This part closes the back of a microplate washer and carries a C14 inlet (opening 27.5 x 47.5 mm), six hose ports and four jacks with M8 shanks, and an M4 earth stud. With x from the machine's middle, y forward from an inner frame's rear face and z from the bench, the frame has M3 threads at x -10, z 50 and 86; a USB socket sits at x 17, z 50; the chassis, at z 10, has screw holes at x -120, -25 and 120, y 11.8, and tabs 280 mm apart with holes at y 12.8, z 59; the moulded housing, from y 27.8, leaves an opening 280.8 mm wide up to z 150.4. Hoses are pushed on with 22 N, a 75 W supply inside needs air, liquid that runs down the housing must stay out, and 1,000 are made a year.

Mains, earth and hoses meet on this face, so it is metal that can be earthed: 1.21 mm DC01 steel, laser cut, folded, welded at the upper corners and powder coated, with the paint masked round the earth stud.

The back measures 280 x 140 mm. Its sides and top turn 36 mm forward, which stiffens it against the push of a hose and carries it 5 to 7 mm into the housing, with a gap of 0.4 mm at the top. Along the top's front edge a lip stands up 7.8 mm, inside the housing, and stops liquid that creeps through this gap. It reaches out to the sides' outer faces: if it ended 3 mm short of them, liquid would run round it into the machine.

The bends of top and sides end 3 mm short of the upper corners, as the sheet can't fold right into them. If top and sides ended there over their whole depth, they would leave slots 2.5 mm wide, where liquid gets in close to the mains wiring. In front of the bends each is therefore 1.8 mm longer at these corners, so that their edges meet. Before coating, these seams, the reliefs at the bends and the gaps under the lip's ends are welded tight and dressed flush, with the corners rounded by 1 mm to clear those of the housing's opening.

A 20 mm foot rests on the chassis. M3 threads cut in the sheet would have little more than two turns, so foot and sides have 4.2 mm holes for pressed-in nuts. The frame's screws pass through 3.9 mm holes, which take up differences between the two folded parts.

Ports and jacks share one hole size, 8.2 mm. Six slots of 40 x 3 mm let out warm air through about 700 mm².

The model, in CadQuery:

```python
"""Rear housing. Here y runs backward from the front of the machine's base: the brief's y 0, the frame's rear face, lies at y 420.79."""

import cadquery as cq

PLATE_T = 3.04
PANEL_T = 1.21
M3_LOOSE = 3.9
CLINCH_HOLE = 4.2
PORT_HOLE = 8.2
FOOT_H = 7
FLOOR, DECK = FOOT_H + PLATE_T, 30
REAR_W, REAR_H, REAR_Y, REAR_FLANGE, REAR_FOOT, REAR_LIP = 280, 140, 422, 36, 20, 9
SEAM = 1.8  # top and sides are this much longer at the upper corners, in front of their bends
STAY_Y = REAR_Y - 14
STAY_SCREW_Z = 59
REAR_SCREWS = [(x, REAR_Y - 13) for x in (-120, -25, 120)]
REAR_PORTS = [(-108, 72), (-88, 72), (-68, 72), (-48, 72), (-117, 112), (-76, 112)]  # wash A, wash B, rinse, waste, vacuum, exhaust
JACKS, INLET_AT, REAR_EARTH = [(-38 + 17.5 * i, 132) for i in range(4)], (112, 95), (60, 50)
BOARD_T = 1.6
RACK_X = -19
RACK_W = 22
WEB_X = RACK_X + RACK_W / 2 + 10
FRAME_STAYS = [(WEB_X - 12, z) for z in (50, 86)]
USB_V = -18
USB_AT = (WEB_X + 10 + BOARD_T + 3.6, 68 + USB_V)


def holes(d, centres, plane="XY", z=-500, depth=1000):
    return cq.Workplane(plane).workplane(offset=z).pushPoints(centres).circle(d / 2).extrude(depth)


def flange(heel, out, up, width, height, t):
    """A square bend of inside radius t and its leg; heel is the middle of the sharp outside corner."""
    plane = cq.Plane(heel, out, cq.Vector(out).cross(cq.Vector(up)))
    return (
        cq.Workplane(plane)
        .workplane(offset=-width / 2)
        .moveTo(-2 * t - 1, 0)
        .lineTo(-2 * t, 0)
        .tangentArcPoint((0, 2 * t), relative=False)
        .lineTo(0, height)
        .lineTo(-t, height)
        .lineTo(-t, 2 * t)
        .tangentArcPoint((-2 * t, t), relative=False)
        .lineTo(-2 * t - 1, t)
        .close()
        .extrude(width)
    )


t, middle = PANEL_T, FLOOR + REAR_H / 2
rear = (
    cq.Workplane("XZ", origin=(0, REAR_Y, middle))
    .rect(REAR_W - 4 * t, REAR_H - 4 * t)
    .extrude(t)
)
for side, depth in ((-1, REAR_FOOT), (1, REAR_FLANGE - 2 * t)):
    rear = rear.union(
        flange((side * REAR_W / 2, REAR_Y, middle), (side, 0, 0), (0, -1, 0), REAR_H - 6, REAR_FLANGE, t)
    ).union(
        flange((0, REAR_Y, middle + side * REAR_H / 2), (0, 0, side), (0, -1, 0), REAR_W - 6, depth, t)
    )
for side in (-1, 1):  # the edges meet; seams and bend reliefs are welded tight before coating
    for x, z, width, height, depth in (
        (REAR_W / 2 - t / 2, REAR_H / 2 - 3 + SEAM / 2, t, SEAM, REAR_FLANGE - 2 * t),  # side
        (REAR_W / 2 - 3 + SEAM / 2, REAR_H / 2 - t / 2, SEAM, t, REAR_FLANGE - 4 * t),  # top
    ):
        rear = rear.union(
            cq.Workplane("XZ", origin=(side * x, REAR_Y - 2 * t, middle + z)).rect(width, height).extrude(depth)
        )
rear = rear.union(
    flange((0, REAR_Y - REAR_FLANGE, FLOOR + REAR_H - t), (0, -1, 0), (0, 0, 1), REAR_W, REAR_LIP, t)
)  # stops what runs in under the housing

rear = (
    rear.cut(holes(CLINCH_HOLE, REAR_SCREWS, z=0, depth=DECK))
    .cut(holes(CLINCH_HOLE, [(STAY_Y, STAY_SCREW_Z)], "YZ"))
    .cut(holes(M3_LOOSE, FRAME_STAYS, "XZ"))
    .cut(holes(PORT_HOLE, REAR_PORTS + JACKS, "XZ"))
    .cut(holes(4, [REAR_EARTH], "XZ"))
)

inlet = cq.Workplane("XZ", origin=(INLET_AT[0], REAR_Y, INLET_AT[1])).rect(27.5, 47.5).extrude(t)
usb = (  # USB-A socket
    cq.Workplane("XZ", origin=(USB_AT[0], REAR_Y, USB_AT[1]))
    .rect(10, 17)
    .extrude(t)
    .edges("|Y")
    .fillet(1)
)
vents = (
    cq.Workplane("XZ", origin=(62, REAR_Y, 115))
    .rarray(8, 1, 6, 1)
    .slot2D(40, 3, 90)
    .extrude(t)
)

result = rear.cut(inlet).cut(usb).cut(vents)
```
